Magnetic core for a 10 kVA, 60 Hz coil in oil. Two equal rings of steel pass side by side through the coil's eye, each closing round one side of it; design one ring.

The eye is 62 mm wide and 148 mm long, with 4 mm packing at each end of its length and a 0.8 mm liner between the rings. The coil's side is up to 89.5 mm thick. Its height is 174 mm, plus a 3 mm pad at top and bottom. The coil makes 3.33 V a turn; hold the flux to 1.6 T and the loss to 24 W a ring. The coil is finished before the core goes in. An earthing strip, 15 mm wide and 0.5 mm thick, must be held in the middle of the outer leg's thickness, 77 mm below centre. We use 6,000 a year.

The eye gives the section. Two legs of 30 mm and the liner make 60.8 mm of its 62 mm, and 148 less two packers leaves a strip width of 140 mm. At 96% fill the pair has 8064 mm², so 3.33 / (4.44 × 60 × 0.008064) = 1.55 T.

The window is 180 mm high, which is the coil plus its two pads, and 92 mm wide, a few millimetres more than the coil's side. Outside, the ring measures 152 × 240 mm with rounded corners, and weighs about 19.5 kg. At roughly 1 W/kg that is 20 W, to be measured.

I wind it from grain-oriented strip, so that the flux follows the grain all the way round. Each turn is cut and lapped in steps, which lets the ring open and be laced through the finished coil. It is pressed square, then annealed to undo the strain. A 0.5 mm gap between two turns of the outer leg takes the earthing strip.

CAD program (CadQuery, mm):

```python
"""Core loop, drawn lying flat about its centre: its height runs along Y, with up at +Y, and its outer leg is at +X."""

import cadquery as cq

CORE_BUILD, CORE_STRIP, WINDOW_W, WINDOW_H, WINDOW_R = 30, 140, 92, 180, 3
LEG_LINER_T = 0.8
CORE_EARTH_W = 15
CORE_EARTH_T = 0.5
CORE_EARTH_Z = -77
LOOP_W = WINDOW_W + 2 * CORE_BUILD
LOOP_X = (LOOP_W + LEG_LINER_T) / 2
CORE_TOP = WINDOW_H / 2 + CORE_BUILD
CORE_EARTH_X = LOOP_X + (LOOP_W - CORE_BUILD) / 2

window = (
    cq.Workplane("XY")
    .box(WINDOW_W, WINDOW_H, CORE_STRIP)
    .edges("|Z")
    .fillet(WINDOW_R)
)

# Where the earth strip parts two turns
earth_slot = (
    cq.Workplane("XY")
    .box(CORE_EARTH_T, CORE_EARTH_W + 1, CORE_STRIP)
    .translate((CORE_EARTH_X - LOOP_X, CORE_EARTH_Z, 0))
)

loop = (
    cq.Workplane("XY")
    .box(LOOP_W, 2 * CORE_TOP, CORE_STRIP)
    .edges("|Z")
    .fillet(WINDOW_R + CORE_BUILD)
    .cut(window)
    .cut(earth_slot)
)

result = loop
```
